Please design the frame of a fanless 2.3 kW servo motor, 2,500 a year. Datum: centre of the front face, depths rearward; the rear face is at 252 mm.

Each end takes a shield: spigot 122 × 8.5 with a 2 mm radial O-ring, M6 screws at (±56, ±41) entering up to 22.5, a 4 mm dowel at (0, 66).

The stator, 120 across, enters from the rear, lies from 82 to 182 and must hold 60 N m. Its winding heads are 113 across.

On top, 71 above the axis, sit a terminal box (gasket 66 along × 37 across, M5 screws likewise 50 × 22, centre at 37.5) and a receptacle (29 square, M3 screws on 21.5 square, centre at 222.5). Leads need holes of 11 at 15.5, 24 at 37.5 and 16 at 222.5; an M4 earth screw sits at 61.

About 430 W must leave; the frame may reach 120 °C. Room: 160 square.

Heat decides the shape, and one section serves the whole length, so this is an extrusion in 6063-T6, sawn and bored. Eleven fins, mostly 3.4 mm thick, run along each side and the underside. The wall over the stator is about 5 mm. The top keeps a land 38 mm wide for the gasket, its edges rounded to 1.2 mm, with narrow grooves beside it.

The front part of the bore stays at 118 mm, 2.5 mm clear of the winding heads. From 82 mm rearward it is 119.8 mm, which leaves a 0.9 mm shoulder for the stator to stop on. The 0.2 mm of interference halves when the motor is 80 K warm, and still presses with about 4.6 MPa; 60 N m needs 0.2 MPa.

Both ends are bored to 122 mm, 9 deep, with a 20° lead-in for the O-ring. The M6 threads start 8 mm down, so the screws have more length to stretch. The earth screw gets a spot face of 12 mm.

The model, in CadQuery:

```python
"""Housing. Origin: the middle of its front face. Y is up and Z points forward, so depths are negative.
HOUSING_X, STACK_X, BOX_X and PLUG_X count forward from a plane 25 ahead of that face."""

import math
import cadquery as cq

FRAME = 142
FRAME_CORNER = 24
HOUSING_X, HOUSING_L = -25, 252
LEAD_IN = 0.5  # radial depth of the chamfer at the rear of the stator's bore
CLEAR = {3: 3.4, 4: 4.5, 5: 5.5, 6: 6.6}  # clearance holes
PITCH = {3: 0.5, 4: 0.7, 5: 0.8, 6: 1}
SINK = 0.3  # countersink at the mouth of a tapped or dowel hole
SEAL_LEAD = 20  # degrees, wherever a rubber lip or ring slides on
DOWEL_D, DOWEL_L, DOWEL_PRESS, DOWEL_PLAY = 4, 12, 0.02, 0.1  # ISO 2338 m6: half pressed in, half sliding
FIN_T, FIN_TIP_R = 3.4, 1.2
SIDE_FINS = (0, 9.5, 19, 27, 35, 43)  # from the middle of a side; the underside has the same
SIDE_ROOTS = (65, 63.5, 61, 58, 63)  # floors of the gaps between them
TOP_GROOVES, TOP_GROOVE_W, TOP_GROOVE_ROOT = (20.5, 27, 33.5, 40), 3, 62.5
NICK_AT, NICK_W, NICK_ROOT = 46.5, 2, 66  # between the last fin and the lip of the corner channel
LIP, CHANNEL_ROOT, CHANNEL_CROWN, CHANNEL_R = 51, 58, 56.5, 7.5  # the channel's floor is rounded
DUCT_D, DUCTS = 9, (86, 108)  # four voids even out the wall under the outer grooves
TUBE_BORE = 118  # as extruded
SEAT_D = 122
SEAT_L = 9
TIE_HOLES = [(sx * 56, sy * 41) for sx, sy in ((1, 1), (-1, 1), (-1, -1), (1, -1))]  # M6 for the shields
TIE_RELIEF = 8
TIE_THREAD = 24.5
SHIELD_DOWEL = (0, 66)  # clocks each shield, and takes the torque at the front
RING_LEAD = 2.2  # length of a bore's lead-in, whose mouth is 0.8 wider than the ring
STACK_X = -107
STATOR_D = 120
SHRINK = 0.2  # the housing goes on hot; half of this is left when the motor runs 80 K warm
BRAKE_PLUG_AT, BRAKE_PLUG_HOLE_D = 22, 11  # the first counts forward from the box's middle
BOX_X = -62.5
LEAD_HOLE_D = 24
BOX_SCREWS = (50, 22)
FRAME_EARTH_AT, FRAME_EARTH_THREAD, EARTH_SPOT_D, EARTH_SPOT = -23.5, 8, 12, 0.3  # the first counts from the box's middle; the earth lug lies on a bare spot face
PLUG_X = -247.5
PLUG_SQUARE = 21.5
PLUG_HOLE_D = 16


def slope(degrees):
    return math.tan(math.radians(degrees))


def corners(length, width=None):
    return [(sx * length / 2, sy * (width or length) / 2) for sx, sy in ((1, 1), (-1, 1), (-1, -1), (1, -1))]


def outline(points):
    """A closed sketch through (u, v) points; a third number rounds that corner."""
    sketch = cq.Sketch().polygon([p[:2] for p in [*points, points[0]]])
    for radius in sorted({p[2] for p in points if len(p) > 2}):
        spots = {(round(p[0], 3), round(p[1], 3)) for p in points if len(p) > 2 and p[2] == radius}
        sketch = sketch.reset().vertices().filter(lambda v: (round(v.X, 3), round(v.Y, 3)) in spots).fillet(radius)
    return sketch.reset()


def profile(points):
    """Half a section, (radius, z), to revolve about Z."""
    return cq.Workplane("XZ").polyline(points).close()


def drill_depth(size, thread):
    """Depth, at full diameter, of the blind hole under a thread of that depth."""
    return thread + 2.5 * PITCH[size]


def tapped_hole(size, thread):
    """A countersunk blind tapped hole from z = 0 downward, with the drill's point."""
    r, core, depth = size / 2, (size - PITCH[size]) / 2, drill_depth(size, thread)
    return profile([(0, 0), (r + SINK, 0), (r, -SINK), (r, -thread), (core, -thread), (core, -depth),
                    (0, -depth - core * slope(20))]).revolve(360, (0, 0, 0), (0, 1, 0))


DOWEL_IN, DOWEL_DRILLED = DOWEL_L / 2, DOWEL_L / 2 + 1
DOWEL_PILOT_D = DOWEL_D - 0.2


def dowel_hole(pressed):
    """From z = 0 downward: reamed, with a step for the dowel to stop on, or drilled for it to slide in."""
    r, core = ((DOWEL_D - DOWEL_PRESS) / 2, DOWEL_PILOT_D / 2) if pressed else ((DOWEL_D + DOWEL_PLAY) / 2,) * 2
    stop = [(r, -DOWEL_IN), (core, -DOWEL_IN)] if pressed else []
    return profile([(0, 0), (r + SINK, 0), (r, -SINK), *stop, (core, -DOWEL_DRILLED),
                    (0, -DOWEL_DRILLED - core * slope(20))]).revolve(360, (0, 0, 0), (0, 1, 0))


def ring_mouth(seat_d, face, way):
    """The lead-in of a bore that takes an O-ring, from its face inward."""
    return [(seat_d / 2 + RING_LEAD * slope(SEAL_LEAD), face), (seat_d / 2, face + way * RING_LEAD)]


def housing_section():
    """Outline of the extrusion: finned sides and underside, a grooved top, a channel at each corner."""
    half, bevel = FRAME / 2, FRAME - FRAME_CORNER

    def gap(start, end, root):
        radius = round((end - start) / 2 - 0.2, 1)
        return [(half, start, FIN_TIP_R), (root, start, radius), (root, end, radius), (half, end, FIN_TIP_R)]

    lip = [(half, NICK_AT, FIN_TIP_R), (NICK_ROOT, NICK_AT, 0.8), (NICK_ROOT, NICK_AT + NICK_W, 0.8),
           (bevel - NICK_AT - NICK_W, NICK_AT + NICK_W, 0.5), (bevel - LIP, LIP, 1), (CHANNEL_ROOT, LIP, 1.5)]
    side = [p for a, b, root in zip(SIDE_FINS, SIDE_FINS[1:], SIDE_ROOTS) for p in gap(a + FIN_T / 2, b - FIN_T / 2, root)]
    top = [p for at in TOP_GROOVES for p in gap(at - TOP_GROOVE_W / 2, at + TOP_GROOVE_W / 2, TOP_GROOVE_ROOT)]
    upper, lower = [side + lip + [(CHANNEL_CROWN, CHANNEL_CROWN, CHANNEL_R)] + [(v, u, r) for u, v, r in reversed(face + lip)] for face in (top, side)]
    right = [(u, -v, r) for u, v, r in reversed(lower)] + upper
    return right + [(-u, v, r) for u, v, r in reversed(right)]


BOX_TAPS = [(y, BOX_X + x - HOUSING_X) for x, y in corners(*BOX_SCREWS)]  # (X, Z) on the housing's top
PLUG_TAPS = [(y, PLUG_X + x - HOUSING_X) for x, y in corners(PLUG_SQUARE)]
PLUG_TAP_DEPTH = 7
LEAD_HOLES = [(LEAD_HOLE_D, BOX_X - HOUSING_X), (BRAKE_PLUG_HOLE_D, BOX_X + BRAKE_PLUG_AT - HOUSING_X), (PLUG_HOLE_D, PLUG_X - HOUSING_X)]  # diameter, Z
FRAME_EARTH_Z = BOX_X + FRAME_EARTH_AT - HOUSING_X

seat, tube, stator = SEAT_D / 2, TUBE_BORE / 2, (STATOR_D - SHRINK) / 2
shoulder, rear = STACK_X - HOUSING_X, -HOUSING_L
bore = profile([(0, 0), *ring_mouth(SEAT_D, 0, -1), (seat, -SEAT_L), (tube, -SEAT_L), (tube, shoulder),
                (stator, shoulder), (stator, rear + SEAT_L + 1), (stator + LEAD_IN, rear + SEAT_L), (seat, rear + SEAT_L),
                *reversed(ring_mouth(SEAT_D, rear, 1)), (0, rear)]).revolve(360, (0, 0, 0), (0, 1, 0))
ducts = cq.Workplane("XY").pushPoints(corners(*DUCTS)).circle(DUCT_D / 2).extrude(-HOUSING_L)
housing = cq.Workplane("XY").placeSketch(outline(housing_section())).extrude(-HOUSING_L).cut(ducts).cut(bore)

# The same holes in both ends
tie_relief = cq.Workplane("XY").circle(CLEAR[6] / 2).extrude(-TIE_RELIEF)
for hole, spots in ((tapped_hole(6, TIE_THREAD), TIE_HOLES), (tie_relief, TIE_HOLES), (dowel_hole(pressed=True), [SHIELD_DOWEL])):
    for x, y in spots:
        front = hole.translate((x, y, 0))
        housing = housing.cut(front).cut(front.mirror("XY", (0, 0, rear / 2)))

# Lead openings, the earth screw's seat and screw holes under the box and the receptacle
for diameter, depth, places in (*[(d, FRAME / 4, [(0, z)]) for d, z in LEAD_HOLES], (5, FRAME / 4, BOX_TAPS),
                                (EARTH_SPOT_D, EARTH_SPOT, [(0, FRAME_EARTH_Z)])):
    top = cq.Workplane("XZ", origin=(0, FRAME / 2, 0))
    housing = housing.cut(top.pushPoints(places).circle(diameter / 2).extrude(depth))
earth_tap = tapped_hole(4, FRAME_EARTH_THREAD).rotate((0, 0, 0), (1, 0, 0), -90)
housing = housing.cut(earth_tap.translate((0, FRAME / 2 - EARTH_SPOT, FRAME_EARTH_Z)))
plug_tap = tapped_hole(3, PLUG_TAP_DEPTH).rotate((0, 0, 0), (1, 0, 0), -90)
for x, z in PLUG_TAPS:
    housing = housing.cut(plug_tap.translate((x, FRAME / 2, z)))

result = housing
```
